We need the upper plate of a quadcopter's body, 40 a year. It closes the body against rain and braces four arms.

Datum: plate centre, x to the nose, y left. A second pair of axes, u and v, is turned 45 degrees and runs along the arms.

- It lies in a recess 238.6 mm square along u and v, corners R70.3, with 2 mm left above the squeezed gasket.
- Eight M3 standoffs: (u, v) = (112.5, ±55.5), repeated every quarter turn.
- M4 arm screws on each arm's axis, 91 and 111 mm out. A hard landing pushes each arm's pair inward with 1,250 N.
- M3-size hood screws: x = -97, -25, 15, 87; y = ±44.2.
- A battery socket, 12.5 x 32 mm, rises at (93.65, 0), with M3 screws at y = ±21.
- Lead grommets needing 8 mm holes: (93.5, 30), (-27, 88), (-12, -80).

Radios work close by.

The plate has to be light, flat and stiff in its own plane, and it shouldn't screen radios. I choose phenolic laminate, 2 mm thick so that it ends flush with the recess. It weighs about 145 g, half as much as aluminium.

The landing load, shared by two M4 screws, presses 1,250 / 2 / (4 x 2) = 78 MPa on the hole walls if friction is ignored. Laminate of this kind bears roughly twice that on edge.

It is drilled and routed from sheet, so every feature goes straight through. The outline is 238 mm square with R70 corners, 0.3 mm clear of the recess all round. M3-size holes are 3.4 mm and M4 holes 4.5 mm, which lets 26 screws find their threads. The socket's window is 13.5 x 33 mm with R2 corners that a 4 mm cutter can leave. The narrowest bridge, between window and socket screws, is 2.8 mm.

The part in FreeCAD (millimetres):

```python
"""Deck."""

import math
import FreeCAD as App
import Part
from FreeCAD import Vector


def sin(degrees):
    return math.sin(math.radians(degrees))


def cos(degrees):
    return math.cos(math.radians(degrees))


def turned(x, y, degrees):
    return x * cos(degrees) - y * sin(degrees), x * sin(degrees) + y * cos(degrees)


ARMS = (0, 90, 180, 270)
M3_CLEAR = 3.4
M4_CLEAR = 4.5
GROMMET_HOLE = 8  # passes a four-way JST GH plug
PLATE_T, PLATE_HALF = 2, 119
CORNER_AT = 49  # centre of the corner radii of plates and wall
STANDOFF_AT = (112.5, 55.5)
TIE_SCREWS = (91, 111)
HOOD_SPLIT = -109  # rear end of the hood and its rails
RAIL_L = 208
RAIL_X = HOOD_SPLIT + RAIL_L / 2
RAIL_SCREWS = (-92, -20, 20, 92)
RAIL_SCREW_Y = 44.2
PACK = (207, 75, 45)
PACK_HEAD = 11
PACK_PLAY = (0.4, 0.5)  # the battery pack's play, behind and ahead
PACK_REAR = HOOD_SPLIT + PACK_PLAY[0]
PACK_FRONT = PACK_REAR + PACK[0] - PACK_HEAD  # the face that seats on the socket
BATTERY_SOCKET = (12.5, 32, 23)
BATTERY_SOCKET_SCREW_Y = 21
BATTERY_SOCKET_X = PACK_FRONT + BATTERY_SOCKET[0] / 2
LIGHT_SOCKET_Y = 30
DECK_GROMMETS = {"light": (93.5, LIGHT_SOCKET_Y), "puck": (-27, 88), "strobe": (-12, -80)}
STANDOFFS = [turned(STANDOFF_AT[0], side * STANDOFF_AT[1], a + 45) for a in ARMS for side in (1, -1)]
INNER_TIES, OUTER_TIES = ([turned(r, 0, a + 45) for a in ARMS] for r in TIE_SCREWS)
HOOD_SCREWS = [(RAIL_X + x, side * RAIL_SCREW_Y) for side in (1, -1) for x in RAIL_SCREWS]
SOCKET_SCREWS = [(BATTERY_SOCKET_X, side * BATTERY_SOCKET_SCREW_Y) for side in (1, -1)]
DECK_HOLES = {
    M3_CLEAR: STANDOFFS + HOOD_SCREWS + SOCKET_SCREWS,
    M4_CLEAR: INNER_TIES + OUTER_TIES,
    GROMMET_HOLE: list(DECK_GROMMETS.values()),
}
DECK_WINDOW, ROUTER_R = (BATTERY_SOCKET[0] + 1, BATTERY_SOCKET[1] + 1), 2


def rounded_block(place, w, h, r, depth):
    """A rounded rectangle extruded along z."""
    block = Part.makeBox(w, h, depth, place - Vector(w / 2, h / 2, 0))
    uprights = [e for e in block.Edges if e.BoundBox.ZLength > depth / 2]
    return block.makeFillet(r, uprights)


def posts(places, d, z):
    """Upright cylinders at (x, y) between two heights."""
    return [Part.makeCylinder(d / 2, abs(z[1] - z[0]), Vector(x, y, min(z))) for x, y in places]


deck = rounded_block(Vector(0, 0, 0), 2 * PLATE_HALF, 2 * PLATE_HALF, PLATE_HALF - CORNER_AT, PLATE_T)
deck = deck.rotated(Vector(0, 0, 0), Vector(0, 0, 1), 45)
for d, places in DECK_HOLES.items():
    deck = deck.cut(posts(places, d, (0, PLATE_T)))
deck = deck.cut(rounded_block(Vector(BATTERY_SOCKET_X, 0, 0), *DECK_WINDOW, ROUTER_R, PLATE_T))

result = deck
Part.show(result)
```
